The fixed half of a small outrunner motor holds stator and bearings on a drone's arm. Heights are from the arm's face, diameters about the spin axis.

1. Four M3 screws enter 3 mm from below, two at 8 mm and two at 9.5 mm from the axis, alternating at right angles.
2. Two 4 x 9 x 4 mm bearings have their lower faces at 1.6 and 8.8. The shaft pulls the lower one upward with 8.3 N.
3. The stator has a 10.64 mm bore and stands from 6.4 to 12.4; it is bonded on. Its coils hang 1.4 mm lower.
4. The spinning bell, 27.6 mm across, begins at height 5. The magnets run 0.15 mm from the stator.
5. Three leads in a 6.4 x 2.5 mm sleeve leave sideways along the arm, 5° off midway between screws, towards one at 9.5 mm.
6. Air must reach the coils.

We need 8,000 a year.

A 0.15 mm air gap depends on bearings and stator being concentric, so I turn the base from 7075-T6 bar and mill only its openings. It is then anodised with the bearing seats plugged: a layer of 0.01 mm would narrow them by about 0.01 mm, double the press and could take the balls' play.

A 10.6 mm tube carries the stator, which rests on a 12 mm collar at its set height. The bearings press in from opposite ends into 8.99 mm seats, a light fit that leaves the balls their play. Between them stands a shoulder with an 8 mm bore. Thrust pushes the lower bearing against that shoulder, so the press fit carries none of it. The tube's wall over the upper bearing is 0.8 mm.

The floor is 3 mm thick, which gives the screws their full 3 mm of thread. Four windows leave spokes 6 mm wide, with the screws in them. Four side slots, 9 x 2.5 mm, let air in, and one of them takes the leads. The rim stops at 4.7 mm, 0.3 mm below the bell.

The model, in CadQuery:

```python
"""Motor base. The side slots lie on X and Y, the screws between them."""

import math
import cadquery as cq

MOTOR_X, MOTOR_Y = 16, 19  # standard 16 x 19 motor pattern
BELL_D, BASE_FOOT_D, BASE_H, BASE_RIM = 27.6, 25.2, 4.7, 0.6
BASE_FLOOR, BASE_ROOM_D, BASE_SPOKE, BASE_WINDOW = 3, 24.6, 6, (6.8, 11.4)
SLOT_L, SLOT_H, SLOT_Z, SLOT_FLOOR = 9, 2.5, 2.6, 9
TUBE_D, TUBE_H, COLLAR_D, TUBE_BORE = 10.6, 12.8, 12, 8
BEARING_D = 9
BEARING_W = 4
BEARING_SEAT = BEARING_D - 0.01  # N7, a light press that leaves the balls their play
BEARING_Z = (1.6, TUBE_H - BEARING_W)
STATOR_Z = 6.4
WINDOW_R = 1.6  # corners of the milled windows
LEAD_IN = 0.3


def turned(x, y, angle):
    c, s = math.cos(math.radians(angle)), math.sin(math.radians(angle))
    return x * c - y * s, x * s + y * c


def spoke_window(count, inner, outer, spoke):
    """The window on +X between two of count spokes."""
    corners = []
    for radius, way in ((outer - WINDOW_R, -1), (outer - WINDOW_R, 1), (inner + WINDOW_R, 1), (inner + WINDOW_R, -1)):
        corners.append(turned(radius, 0, way * (180 / count - math.degrees(math.asin((spoke / 2 + WINDOW_R) / radius)))))
    a, b, c, d = corners
    return (
        cq.Workplane("XY")
        .moveTo(*a)
        .threePointArc((outer - WINDOW_R, 0), b)
        .lineTo(*c)
        .threePointArc((inner + WINDOW_R, 0), d)
        .close()
        .offset2D(WINDOW_R)
    )


BASE_HOLES = [turned(x, y, -45) for x, y in ((MOTOR_X / 2, 0), (0, MOTOR_Y / 2), (-MOTOR_X / 2, 0), (0, -MOTOR_Y / 2))]

seat, low, high = BEARING_SEAT / 2, BEARING_Z[0] + BEARING_W, BEARING_Z[1]
base = (
    cq.Workplane("XZ")
    .polyline([
        (seat + LEAD_IN, 0), (BASE_FOOT_D / 2, 0), (BELL_D / 2, BASE_H - BASE_RIM), (BELL_D / 2, BASE_H), (BASE_ROOM_D / 2, BASE_H), (BASE_ROOM_D / 2, BASE_FLOOR),
        (COLLAR_D / 2, BASE_FLOOR), (COLLAR_D / 2, STATOR_Z), (TUBE_D / 2, STATOR_Z), (TUBE_D / 2, TUBE_H - 0.2), (TUBE_D / 2 - 0.2, TUBE_H), (seat + LEAD_IN, TUBE_H),
        (seat, TUBE_H - LEAD_IN), (seat, high), (TUBE_BORE / 2, high), (TUBE_BORE / 2, low), (seat, low), (seat, LEAD_IN)])
    .close()
    .revolve(360, (0, 0, 0), (0, 1, 0))
)

holes = cq.Workplane("XY").pushPoints(BASE_HOLES).circle(1.5).extrude(BASE_FLOOR)  # M3
base = base.cut(holes)

window = spoke_window(4, *BASE_WINDOW, BASE_SPOKE).extrude(BASE_FLOOR)
slot = (
    cq.Workplane("YZ")
    .workplane(offset=SLOT_FLOOR)
    .center(0, SLOT_Z)
    .slot2D(SLOT_L, SLOT_H)
    .extrude(BELL_D / 2)
)
for k in range(4):
    base = base.cut(window.rotate((0, 0, 0), (0, 0, 1), 90 * k))
    base = base.cut(slot.rotate((0, 0, 0), (0, 0, 1), 90 * k))

result = base
```
